The running surface of a mecanum roller, 64,000 a year, has to grip hard indoor floors and stay fixed on a metal tube. The tube is 5 mm across and 30.6 mm long, with two grooves 4.4 mm across and 2 mm wide, 9 mm either side of its middle. Only the tube's ends may rub on the lugs that hold it, which are 31.1 mm apart. Eight rollers sit round each wheel with their middles 24.25 mm from its axis and their own axes leaning 45 degrees. Together they should roll like one 60 mm wheel, under up to 22 N on one roller.

To reach a 30 mm wheel radius from 24.25 mm, the roller must be 11.5 mm across in the middle. Toward its ends the leaning axis moves away from the wheel's centre, so the barrel has to taper. At 7.3 mm across the ends, a single arc follows the wheel's circle closely.

It is 30 mm long, which nearly closes the gap to the next roller and leaves 0.3 mm of tube standing out at each end to take the rubbing. The outer edges are rounded by 0.5 mm.

I mould it in TPU directly over the tube, in a mould that parts through the axis. This saves a gluing step on 64,000 pieces. The material flows into both grooves and forms ribs 0.3 mm deep, so the tyre can't creep along the tube when the car pushes sideways. The rubber is 3.25 mm thick in the middle and 1.15 mm at the ends, less the rounding.

The part in build123d (millimetres):

```python
"""Roller tyre."""

from build123d import *

ROLLER_D, ROLLER_L = 11.5, 30
ROLLER_END_D = 7.3  # with this the eight barrels lie on the wheel's circle
ROLLER_EDGE_R = 0.5  # clears the lugs' bends
TUBE_D = 5
GROOVE_D, GROOVE_W, GROOVE_PITCH = 4.4, 2, 18  # two grooves key the tyre to its tube

with BuildPart() as tyre:
    with BuildSketch(Plane.XZ) as section:
        with BuildLine():
            barrel = ThreePointArc((ROLLER_END_D / 2, -ROLLER_L / 2), (ROLLER_D / 2, 0), (ROLLER_END_D / 2, ROLLER_L / 2))
            Polyline(barrel @ 1, (TUBE_D / 2, ROLLER_L / 2), (TUBE_D / 2, -ROLLER_L / 2), barrel @ 0)
        make_face()
        fillet(section.vertices().group_by(Axis.X)[-1], ROLLER_EDGE_R)
        with Locations(((TUBE_D + GROOVE_D) / 4, 0)):
            with GridLocations(0, GROOVE_PITCH, 1, 2):
                Rectangle((TUBE_D - GROOVE_D) / 2, GROOVE_W)
    revolve(axis=Axis.Z)

result = tyre.part
```
